An adapter is needed between a small gimbal motor and the zoom camera that it rolls by 30 degrees each way. Origin on the roll axis; mm.

- Motor: flat turning face, 35 across, four M2.5 threads at radius 9.5 on the diagonals, hollow in the middle.
- Camera block: 44 wide and 46 high, centred on the axis. It stands on feet 3 high, with M2.5 threads at (±15,±16). Two opposite ones are enough.
- The nearest fixed wall is 31.5 from the axis.

The camera weighs 0.19 kg and its centre lies about 33 ahead of the plate; shocks multiply its weight by 3.4. The place is dry and closed. Yearly need is 80, one in each camera.

The motor's screws are too close together for the camera's feet, so a flat plate spreads them. It is 2 mm 5052 sheet, cut by laser and tumbled. The load is small: 0.19 × 9.81 × 3.4 × 33 = 210 N mm.

Order of fitting sets the rest. The plate goes on the motor first, with four button-head screws from the camera's side. Their heads are 1.4 mm high and disappear in the 3 mm that the camera's feet leave. Then two screws at (15,16) and (-15,-16) hold the camera from the motor's side. They lie 21.9 mm from the axis, so their heads clear the motor's rim by 2 mm and a key can reach them.

The outline matches the camera's back, 44 × 46 mm. With 8 mm corners it sweeps a radius of 28.5 mm and clears the wall by 3 mm. An 8 mm hole on the axis keeps the hollow shaft open.

The model, in FreeCAD:

```python
"""Roll plate."""

import FreeCAD as App
import Part
from FreeCAD import Vector

CLEAR = {2: 2.4, 2.5: 2.9, 3: 3.4, 4: 4.5, 6: 6.6}  # ISO 273 medium
SHEET = 2
DRIVE_BORE = 8
ROLL_SCREW_R = 9.5
ZOOM_SIZE = (44, 46)
ZOOM_FEET = (30, 32)


def facing(heading, lean=0):
    """The unit vector that points to a heading, raised by lean."""
    turn = App.Rotation(Vector(0, 0, 1), heading) * App.Rotation(Vector(0, 1, 0), -lean)
    return turn.multVec(Vector(1, 0, 0))


def ring(radius, count, start=0):
    return [facing(start + 360 * k / count) * radius for k in range(count)]


ROLL_SCREWS = ring(ROLL_SCREW_R, 4, 45)
ZOOM_SCREWS = [Vector(way * ZOOM_FEET[0] / 2, way * ZOOM_FEET[1] / 2, 0) for way in (1, -1)]


def pierce(shape, points, d):
    return shape.cut([Part.makeCylinder(d / 2, SHEET + 2, p - Vector(0, 0, 1)) for p in points])


width, depth = ZOOM_SIZE
plate = Part.makeBox(width, depth, SHEET, Vector(-width / 2, -depth / 2, 0))
plate = plate.makeFillet(8, [e for e in plate.Edges if e.BoundBox.ZLength > SHEET / 2])
plate = pierce(plate, [*ROLL_SCREWS, *ZOOM_SCREWS], CLEAR[2.5])
plate = pierce(plate, [Vector(0, 0, 0)], DRIVE_BORE)

result = plate
Part.show(result)
```
